Rain cover for an air outlet in the upright rear wall of a rover's electronics box.

- The outlet is seven level slots, 100 × 6 mm, 15 mm apart, in 1.52 mm aluminium sheet. Datum: the middle of the group.
- A fan pushes filtered air out through them. Air must leave freely, while rain and splashes stay out.
- A suspension bar swings across the wall, its near face 32 mm out. Nothing may touch it.
- Other screw heads in the wall begin 70 mm above the datum.
- The inside of the wall can be reached during assembly.
- Sun, rain, mud and vibration; no other load.
- Two are needed a year.

Air may leave downward only, so this is a hood with a closed top and sides and an open lower edge. It is printed in ASA, which stands sunlight, with 2.4 mm walls and a 2.6 mm roof.

It is 124 mm wide and reaches from 60 mm above the datum to 68 below. The lowest slot ends at -48, so splashes must rise 20 mm behind the lip to get in. A depth of 22 mm leaves 10 mm to the swinging bar.

The roof falls outward, so water runs off. The same slope lets the hood print on its outer face: the roof then leans only 27° from upright and needs no support.

Four 8 mm bosses take 2.9 mm thread-forming screws from inside the wall, in 2.3 mm holes. No screw head shows outside, and the flat rim can be bedded in sealant.

The model, in build123d:

```python
"""Vent hood. Bedded in sealant on the rear wall, and open only downward.

Drawn lying on its back: the origin is the datum, on the wall's outer face; y runs up the wall and z out of it.
"""

from build123d import *

def grid(xs, ys):
    return [(x, y) for x in xs for y in ys]


def both(size, centre=0):
    return (centre - size, centre + size)


def flipped(spots):
    return [(x, -y) for x, y in spots]


WALL = 2.4  # printed covers
PILOT_HOLE = 2.3  # for 2.9 mm thread-forming screws
VENT_W, VENT_DEPTH, VENT_LAND, VENT_ENDS, VENT_SCREWS = 124, 22, 2, (-68, 60), grid(both(57), (-52, 37))
UP, DOWN = (Align.CENTER, Align.CENTER, Align.MIN), (Align.CENTER, Align.CENTER, Align.MAX)
X, Y, Z = Vector(1, 0, 0), Vector(0, 1, 0), Vector(0, 0, 1)


def top(z):
    """A face that looks up."""
    return Plane.XY.offset(z)


def under(z):
    """A face that looks down; its y runs against the piece's."""
    return Plane((0, 0, z), x_dir=X, z_dir=-Z)


def side(x, way=1):
    """A face that looks along x; it is read in (y, z), or (-y, z) if it looks the other way."""
    return Plane((x, 0, 0), x_dir=Y * way, z_dir=X * way)


def bosses(face, spots, diameter, height):
    with Locations(face), Locations(*spots):
        Cylinder(diameter / 2, height, align=UP)


def drilled(face, spots, diameter, depth):
    with Locations(face), Locations(*spots):
        Cylinder(diameter / 2, depth, align=DOWN, mode=Mode.SUBTRACT)


def outline(*corners):
    """A polygon through the corners (x, y), counter-clockwise. A third figure rounds that corner."""
    with BuildSketch() as shape:
        Polygon(*[c[:2] for c in corners], align=None)
        for x, y, *radius in corners:
            if radius:
                fillet(shape.vertices().sort_by_distance((x, y, 0))[0], radius[0])
    return shape.sketch


low, high = VENT_ENDS
with BuildPart() as hood:
    for inset, mode in ((0, Mode.ADD), (WALL, Mode.SUBTRACT)):
        with BuildSketch(side(inset - VENT_W / 2)):
            crest, depth = high - 1.2 * inset, VENT_DEPTH - inset
            add(outline((low, 0), (crest, 0), (crest, VENT_LAND), (crest - (depth - VENT_LAND) / 2, depth), (low, depth)))
        extrude(amount=VENT_W - 2 * inset, mode=mode)
    bosses(top(0), VENT_SCREWS, 8, VENT_DEPTH)
    drilled(under(0), flipped(VENT_SCREWS), PILOT_HOLE, 12)

result = hood.part
```
